At a robot's shoulder, torque passes from a strain-wave reducer into the lower arm through this part, which also carries the arm in its bearing. Take the arm's machined face as zero. The arm has a 32 mm pilot recess, 6 mm deep, and eight M10 threads on a 50 mm circle. On the face stand, in order, a seal sleeve 18.5 mm long, a 1 mm shim and the inner ring of a crossed-roller bearing 16 mm wide, all of 80 mm bore. The ring must be clamped. The reducer's cup has a 64 mm boss with eight matching holes, seated at 33.5 mm; from 43.7 mm on, the cup spreads to 102 mm. A fixed bore of 106 mm surrounds the end. Peak torque is 841 N m, in both directions. Make 800 a year.

Eight long M10 screws can hold reducer, hub and arm together in one stack, so the hub needs only clearance holes and flat faces. At 841 N m the joint must resist 841 / 0.025 = 34 kN at the screw circle. Grade 12.9 screws at about 45 kN each give 0.15 × 8 × 45 = 54 kN by friction.

C45 takes that pressure and makes a good bearing seat. All features share one axis, so it is turned and drilled.

The body is 79.98 mm across and slides through sleeve, shim and bearing. Their stack is 35.5 mm long; the hub's shoulder sits at 35.47, so the screws nip the ring by 0.03 mm. The shoulder is 92 mm wide, clear of the 106 mm bore.

A 64 mm recess, 6 mm deep, centres the reducer's boss, and a 5 mm pilot of 31.96 mm centres the hub in the arm.

The part in CadQuery (millimetres):

```python
"""L hub. z runs outward along the shoulder's axis from the arm's middle; the arm's machined face, the brief's zero, lies at z = 58.5."""

import cadquery as cq

PLAY = 0.04
FINE = 0.02
SHIM, NIP = 1, 0.03  # a shim is chosen so much thicker than its gap, so that the screws clamp the bearing
CLEAR = {3: 3.4, 4: 4.5, 5: 5.5, 6: 6.6, 8: 9, 10: 11, 16: 18}
FLEX_FACE = 92
SHOULDER_RING, SHOULDER_RING_AT = (80, 120, 16), 78  # crossed-roller ring RB8016
SLEEVE_LENGTH = 18.5
WAVE_40 = (64, 11, 32, 102, 53, 135, 17, 16, (10, 50, 8), (8, 120, 16))


def cup_ring(wave, centre):
    """The screws of a flexspline."""
    pcd, count = wave[8][1:]
    return cq.Workplane("XY", origin=centre).polarArray(pcd / 2, 0, 360, count)


LINK_FACE = SHOULDER_RING_AT - SHIM - SLEEVE_LENGTH  # where the sleeve bears on the lower arm
RING_FACE = SHOULDER_RING_AT + SHOULDER_RING[2]


def hub_section(link, edge=0.5):
    """From the link's face to the flexspline"""
    r, pilot, shoulder = (SHOULDER_RING[0] - FINE) / 2, (WAVE_40[2] - PLAY) / 2, RING_FACE - NIP
    flange, recess, top = 92 / 2, WAVE_40[0] / 2, RING_FACE + 4
    return (
        cq.Workplane("XZ")
        .moveTo(0, link - 5)
        .lineTo(pilot - edge, link - 5)
        .lineTo(pilot, link - 5 + edge)
        .lineTo(pilot, link)
        .lineTo(r - edge, link)
        .lineTo(r, link + edge)
        .lineTo(r, shoulder)
        .lineTo(flange - edge, shoulder)
        .lineTo(flange, shoulder + edge)
        .lineTo(flange, top - edge)
        .lineTo(flange - edge, top)
        .lineTo(recess + edge, top)
        .lineTo(recess, top - edge)
        .lineTo(recess, FLEX_FACE)
        .lineTo(0, FLEX_FACE)
        .close()
    )


L_HUB_SECTION = hub_section(LINK_FACE)
L_HUB_CUTS = cup_ring(WAVE_40, (0, 0, FLEX_FACE)).circle(CLEAR[10] / 2).extrude(LINK_FACE - FLEX_FACE)

result = L_HUB_SECTION.revolve(360, (0, 0, 0), (0, 1, 0)).cut(L_HUB_CUTS)
```
